A toothed belt runs along the outside of a robot's forearm to its wrist, close to the weld. This part encloses it. Positions are from the wrist axis: y back along the arm, z up, heights from the forearm's machined side face.

- The face is a closed rim 5 mm wide. It is round about the wrist axis with a 63 mm radius, then narrows to a band that ends at y = 351, between about z = 3 and z = 100.
- Threads M4, 9 deep, at (-39, ±39), (120, 0.5), (120, 73), (300, 17.5) and (327, 86.5).
- The belt runs from (0, 0) to (279, 56) over pulleys 32 mm across. The highest rotating part stands 13.6 mm above the face.
- Hot spatter, dust and splashes outside. Nothing should stick out that could catch a hose.
- Fitters remove it to reach the belt.
- 400 a year.

Spatter and knocks rule out thin plastic, and the curved outline with its rounded edge suits a casting. I choose A356, sand-cast face down, with only the rim milled.

The cover is 19 mm high with a 4 mm wall. That leaves 15 mm inside, so the highest rotating part clears it by 1.4 mm. The outer edge is rounded to 2 mm, and the sides have 1.5° of draft so that the pattern draws.

Six bosses of 6.5 mm radius carry the screws through the full height, so tightening them cannot bend the top. Each boss runs out into the side wall. At 13 mm across it freezes after the 4 mm wall, which therefore cannot feed it, so the foundry sets a chill at each boss. The boss nearest the belt clears it by about 1.5 mm.

The screws are countersunk and lie flush, and they set the size of the rounding. With 9 mm their heads would overhang it and stand up to about 2 mm proud at (-39, ±39), where a hose can catch; even 3 mm would just reach under them. The 2 mm rounding leaves flat metal round every head, 0.9 mm at the tightest. After milling, the holes are drilled from outside and the cover is painted. Its rim is bedded in liquid gasket, which keeps out dust and splashes; a tap with a soft mallet frees it.

CAD program (build123d, mm):

```python
"""Left fork cover. x is measured from the middle of the arm: the forearm's side face is at x = -72, and the cover rises from it to x = -91.
It is drawn as the right-hand cover, on +x, and mirrored."""

import math
from collections import namedtuple
from functools import cache
from build123d import *

Holes = namedtuple("Holes", "name face points d depth tap pitch sink ream through")
Bore = namedtuple("Bore", "name face centre steps")
Flat = namedtuple("Flat", "name face outline height islands", defaults=[()])
DRAFT = 1.5
STOCK = 3  # on the machined faces of castings
ISLAND_FILLET = 4.5
SMALL_BLEND = 3
CORE_PRINT = 12
CLEARANCE = {3: 3.4, 4: 4.5, 5: 5.5, 6: 6.6, 8: 9, 10: 11, 16: 18}
COVER_WALL = 4
CHEEK = [(0, 0, 63), (78, -57, -30), (255, -460, -470), (338, 16, 13), (326, 85, 13), (272, -600, 700), (36, 95, -30)]
FORK_FACE = 72
FORK_OUT = 91
FORK_EDGE = 2  # leaves flat metal round the countersunk heads
FORK_SCREWS = [(-39, -39), (120, 0.5), (300, 17.5), (327, 86.5), (120, 73), (-39, 39)]  # y and z
FORK_BOSS_R = 6.5
PLANES = {"X": Plane.YZ, "Y": Plane.XZ, "Z": Plane.XY}
CUT = Mode.SUBTRACT


def outward(face):
    return Vector(*((axis == face[0][1]) * int(face[0][0] + "1") for axis in "XYZ"))


def plane_of(face):
    return PLANES[face[0][1]].offset(-face[1] if face[0][1] == "Y" else face[1])


def raised(face, height):
    return face[0], face[1] + height * int(face[0][0] + "1")


def reverse(face):
    return {"+": "-", "-": "+"}[face[0][0]] + face[0][1], face[1]


def seat(face, point=(0, 0), turn=0):
    """The place of a part that stands on the face, its z looking out."""
    plane = plane_of(face)
    return Plane(plane.from_local_coords(point), plane.x_dir, outward(face)).location * Rot(0, 0, turn)


def polar(radius, degrees, centre=(0, 0)):
    return centre[0] + radius * math.cos(math.radians(degrees)), centre[1] + radius * math.sin(math.radians(degrees))


def oblong(u0, u1, v0, v1, r):
    return [(u0 + r, v0 + r, r), (u1 - r, v0 + r, r), (u1 - r, v1 - r, r), (u0 + r, v1 - r, r)]


def contour(circles, inset=0, least=1):
    """The face inside a band laid anticlockwise round circles (u, v, r); r < 0 is a hollow, r = 0 a sharp corner."""
    if len(circles) == 1:
        return Face(Wire.make_circle(circles[0][2] - inset, Plane(origin=circles[0][:2])))
    sides = [math.degrees(math.atan2(b[1] - a[1], b[0] - a[0]) - math.acos((a[2] - b[2]) / math.dist(a[:2], b[:2]))) for a, b in zip(circles, circles[1:] + circles[:1])]
    arcs = []
    for k, (u, v, r) in enumerate(circles):
        sweep = (sides[k] - sides[k - 1]) % 360
        sweep -= 360 * (r < 0 or r == 0 and sweep > 180)
        radius = math.copysign(max((r - inset) * math.copysign(1, r), min(least, abs(r))), r) if r else 0
        centre = polar((r - inset - radius) / math.cos(math.radians(sweep / 2)), sides[k - 1] + sweep / 2, (u, v))
        arcs.append([Vector(polar(radius, sides[k - 1] + sweep * share, centre)) for share in (0, 0.5, 1)])
    edges = []
    for arc, following in zip(arcs, arcs[1:] + arcs[:1]):
        if (arc[0] - arc[2]).length > 1e-6:
            edges.append(Edge.make_three_point_arc(*arc))
        edges.append(Edge.make_line(arc[2], following[0]))
    return Face(Wire(edges))


def filleted(points):
    """The circles for contour() of a polygon whose corners (u, v) or (u, v, radius) are given."""
    if sum(a[0] * b[1] - a[1] * b[0] for a, b in zip(points, points[1:] + points[:1])) < 0:
        points = points[::-1]
    circles = []
    for before, (u, v, *r), after in zip(points[-1:] + points, points, points[1:] + points[:1]):
        come, go = (math.degrees(math.atan2(q[1] - p[1], q[0] - p[0])) for p, q in ((before, (u, v)), ((u, v), after)))
        turn = (go - come + 180) % 360 - 180
        radius = math.copysign(r[0], turn) if r else 0
        circles.append((*polar(radius / math.cos(math.radians(turn / 2)), come + turn / 2 + 90, (u, v)), radius))
    return circles


def tapered(face, circles, height, inset=0, edge=0, draft=DRAFT):
    """A contour that narrows as it rises from the face, its top edge rounded."""
    start, way = plane_of(face) * contour(circles, inset), outward(face)
    solid = Solid.extrude_taper(start if start.normal_at().dot(way) > 0 else -start, way * height, draft)
    return solid.fillet(edge, solid.faces().sort_by(Axis((0, 0, 0), way))[-1].edges()) if edge else solid


def drilled(name, face, points, d, depth, sink=None, through=True):
    """sink: (diameter, depth) of a counterbore, or (diameter, 0) of a 90 degree countersink."""
    return Holes(name, face, points, d, depth, 0, 0, sink, False, through)


def drill_depth(holes):
    """To the end of the full diameter."""
    if holes.through is True:
        return holes.depth + 0.5
    return holes.through or holes.depth + (2.5 * holes.pitch if holes.tap else 1.5 * holes.ream)


def hole_profile(holes):
    r, deep = holes.d / 2, drill_depth(holes)
    profile = [(r, -deep), (0, -deep)]
    if holes.tap:
        profile = [(holes.tap / 2, 0.2), (holes.tap / 2, -holes.depth), (r, -holes.depth), *profile]
    elif holes.sink:
        wide, depth = holes.sink[0] / 2, holes.sink[1]
        profile = [(wide, 0.2), (wide, -depth), (r, -(depth or wide - r)), *profile]
    else:
        profile = [(r, 0.2), *profile]
    return [(0, 0.2), *profile]


def bore_profile(bore):
    """Steps are (diameter, depth[, lead-in]); one with a lead-in is a fit."""
    profile, above = [(0, STOCK + 2)], STOCK + 2
    for d, depth, *lead in bore.steps:
        mouth = min(above, 0)
        if lead:
            profile += [(d / 2 + lead[0], above)] * (above > mouth) + [(d / 2 + lead[0], mouth), (d / 2, mouth - lead[0])]
        else:
            profile.append((d / 2, above))
        profile.append((d / 2, -depth))
        above = -depth
    return [*profile, (0, above)]


def flat_sketch(flat):
    """Where an island meets the wall, the corner keeps the cutter's radius."""
    sketch = contour(flat.outline)
    for island in flat.islands:
        sketch = sketch.cut(contour(island)).face()
    if flat.islands:
        sketch = Face(sketch.outer_wire().offset_2d(-ISLAND_FILLET).offset_2d(ISLAND_FILLET), sketch.inner_wires())
    return plane_of(flat.face) * sketch


def cutters(feature):
    if isinstance(feature, Flat):
        return [Solid.extrude(flat_sketch(feature), outward(feature.face) * feature.height)]
    profile, points = (bore_profile(feature), [feature.centre]) if isinstance(feature, Bore) else (hole_profile(feature), feature.points)
    cutter = Solid.revolve(Plane.XZ * contour(filleted(profile)), 360, Axis.Z)
    return [seat(feature.face, point, 7) * cutter for point in points]


def machine(features):
    """Cuts the flats, then the bores, then the holes into the piece that is being built."""
    for kind in (Flat, Bore, Holes):
        if tools := [cutter for feature in features if isinstance(feature, kind) for cutter in cutters(feature)]:
            add(tools, mode=CUT)


def finished(casting, cuts):
    """The casting less its cores, machined."""
    with BuildPart() as piece:
        add(casting[0])
        for core in casting[1:]:
            add(core, mode=CUT)
        machine(cuts)
    return piece.part


def cover_casting(face, outline, room, height, edge, bosses, inset=0):
    """A shallow pan with machining stock on its rim, and the core that leaves a boss at each screw."""
    rim = raised(face, -STOCK)
    with BuildPart() as core:
        add(tapered(rim, room[0], height + STOCK - COVER_WALL, room[1], max(edge - COVER_WALL, 2)))
        add(tapered(reverse(rim), room[0], CORE_PRINT, room[1], draft=3))
        for boss in bosses:
            add(tapered(reverse(raised(face, height - COVER_WALL + 1)), boss, height - COVER_WALL + STOCK + 0.5), mode=CUT)
    return tapered(rim, outline, height + STOCK, inset - STOCK * math.tan(math.radians(DRAFT)), edge), core.part


def rim_face(face):
    return Flat("rim", reverse(face), oblong(-400, 400, -400, 400, 0), STOCK + 1)


def fork_cover_cuts(way):
    face = (way, int(way[0] + "1") * FORK_FACE)
    return [rim_face(face), drilled("screws", raised(face, FORK_OUT - FORK_FACE), FORK_SCREWS, CLEARANCE[4], FORK_OUT - FORK_FACE, (9, 0))]


@cache
def fork_cover_casting(way):
    face = (way, int(way[0] + "1") * FORK_FACE)
    wall = contour(CHEEK, -COVER_WALL).outer_wire()
    bosses = [[(*p, FORK_BOSS_R), (*tuple(wall.closest_points(p)[0])[:2], FORK_BOSS_R + SMALL_BLEND)] for p in FORK_SCREWS]  # each runs out into the wall
    return cover_casting(face, CHEEK, (CHEEK, COVER_WALL), FORK_OUT - FORK_FACE, FORK_EDGE, bosses)


@cache
def make_right_fork_cover():
    return finished(fork_cover_casting("+X"), fork_cover_cuts("+X"))


with BuildPart() as cover:
    add(mirror(make_right_fork_cover(), Plane.YZ, mode=Mode.PRIVATE))

result = cover.part
```
